On a drone's folding arm, one straight member carries the motor out from the hinge. All distances run from the hinge's joint face. The hinge's 30.15 mm socket reaches from 10 to 48 mm, with 3.2 mm rivets from both sides at 29 mm. The motor housing's equal socket opens at 277 mm and stops the member at 311 mm, with rivets at 296 mm. The rotor's axis stands at 365 mm and lifts with up to 120 N. Two 4 mm power leads and a 2.5 mm signal lead run inside with slack. Every gram here is also flown and folded by hand. 400 a year, for use in spray mist.

The sockets fix a 30 mm outside diameter and a length of 301 mm, which leaves the wall and the material to choose. The highest moment is where the tube leaves the hinge socket: 120 N x 317 mm = 38 N m. With a 1 mm wall the section modulus is 639 mm³, so the stress is 60 MPa. 6061-T6 takes that with a wide margin, and the tube weighs only 74 g.

Drawn tube is sawn to length, drilled in a jig and anodised. The 28 mm bore leaves the leads room to lie in waves, so they aren't pulled when the arm folds.

Two 3.3 mm cross holes, 19 and 286 mm from the hinge end, take the rivets. They run horizontally, so lift bends the tube about the line of the holes and stresses them least. The tube has no other features, and a bent one can be replaced from stock.

The model, in CadQuery:

```python
"""Arm tube, along x from its hinge end, which lies 10 mm out from the hinge's joint face."""

import cadquery as cq

MOTOR_R = 680
HINGE_R = 315
ARM_D = 30
ARM_WALL = 1
SLEEVE_L = 48
RIVET_HOLE = 3.3
RIVET_IN = 19
FLANGE_T = 10
MOUNT_PLAN = [(45, 19), (19, 44), (-19, 44), (-52, 21)]
MOUNT_BACK = -MOUNT_PLAN[-1][0]
MOUNT_SLEEVE_L = 36
MOUNT_TUBE_STOP = MOUNT_BACK + 2
MOUNT_END = MOUNT_BACK + MOUNT_SLEEVE_L
ARM_TUBE_L = MOTOR_R - MOUNT_TUBE_STOP - HINGE_R - FLANGE_T
ARM_TUBE_HOLES = [SLEEVE_L - RIVET_IN - FLANGE_T, MOTOR_R - MOUNT_END + RIVET_IN - HINGE_R - FLANGE_T]
d = ARM_D
wall = ARM_WALL
length = ARM_TUBE_L
cross_holes = ARM_TUBE_HOLES
hole_d = RIVET_HOLE

piece = cq.Workplane("YZ").circle(d / 2).circle(d / 2 - wall).extrude(length)
drills = (
    cq.Workplane("XZ")
    .pushPoints([(x, 0) for x in cross_holes])
    .circle(hole_d / 2)
    .extrude(d, both=True)
)

result = piece.cut(drills)
```
